- Two of these glow as the blue eyes of a toy robot, one on each side of a black visor. The light should look even, with no lamps showing.
- Datum: the visor's middle. The visor is 1.6 mm thick and curved to 65 mm radius about an upright axis.
- Window: 15.1 × 22.5 mm with 6.4 mm corners, centred 20.6 mm to the side. The eye should lie flush with the visor's face.
- Behind: a light baffle with a well for each eye presses toward the visor. Its edge follows the same curve, 2.8 mm behind the visor's face.
- Light: two blue lamps for each eye, on a board about 12 mm behind the window.
- It must not be possible to push or pull an eye out from the front.
- 200,000 a year, with one mould for both sides if possible.

Translucent blue polystyrene colours and scatters the light in one moulding, with no film or paint.

The front part fills the window with less than 0.1 mm of play each way and follows the visor's curve, so the face is flush. A flange 1.2 mm wide and about 1.2 mm thick lies behind the visor. The baffle's edge closes on it, so the eye is trapped without glue or screws.

Solid, the eye would be 2.8 mm thick. It is hollowed from behind to a skin of 1.4 mm, close to the flange's thickness, so that it cools evenly and passes more light. Whether 1.4 mm hides two lamps at 12 mm has to be seen on first parts.

The eye is the same upside down, so turning it by 180° makes the other side's eye, and one mould serves both.

CAD program (build123d, mm):

```python
"""Eye diffuser."""

from math import radians, tan
from build123d import *

THIN = 1.6
DRAFT, FINE_DRAFT = 1.0, 0.6  # degrees; all sides of the eye have the fine one
VISOR_R = 65
EYE_X, EYE_W, EYE_H, EYE_CORNER, EYE_FLANGE = 20.6, 15, 22.4, 6.4, 1.2  # the windows through which the lamps shine


def block(at, root, tip, length, width, corner=0.0, draft=DRAFT):
    """A drafted rib or pocket along z, of these sizes at its tip."""
    grow = abs(tip - root) * tan(radians(draft))
    with BuildPart() as body:
        for z, more in ((root, grow), (tip, 0)):
            with BuildSketch(Plane((at[0], at[1], z))):
                if corner:
                    RectangleRounded(length + 2 * more, width + 2 * more, corner + more)
                else:
                    Rectangle(length + 2 * more, width + 2 * more)
        loft(ruled=True)
    return body.part.solid()


def visor_round(depth):
    """All behind the visor's face, so far down, in the visor's coordinates."""
    return Solid.make_cylinder(VISOR_R - depth, 120, Plane((0, -60, -VISOR_R), (0, 0, -1), (0, 1, 0)))


def eye(x, root, tip, grow, draft=FINE_DRAFT):
    return block((x, 0), root, tip, EYE_W + 2 * grow, EYE_H + 2 * grow, EYE_CORNER + grow, draft)


with BuildPart() as diffuser:
    add([eye(EYE_X, -10, 0, -0.03) & visor_round(0), eye(EYE_X, -12, 0, EYE_FLANGE) & visor_round(THIN + 0.02)])
    add([visor_round(THIN + 1.2), eye(EYE_X, -12, 0, -1.3) & visor_round(1.4)], mode=Mode.SUBTRACT)

result = diffuser.part
```
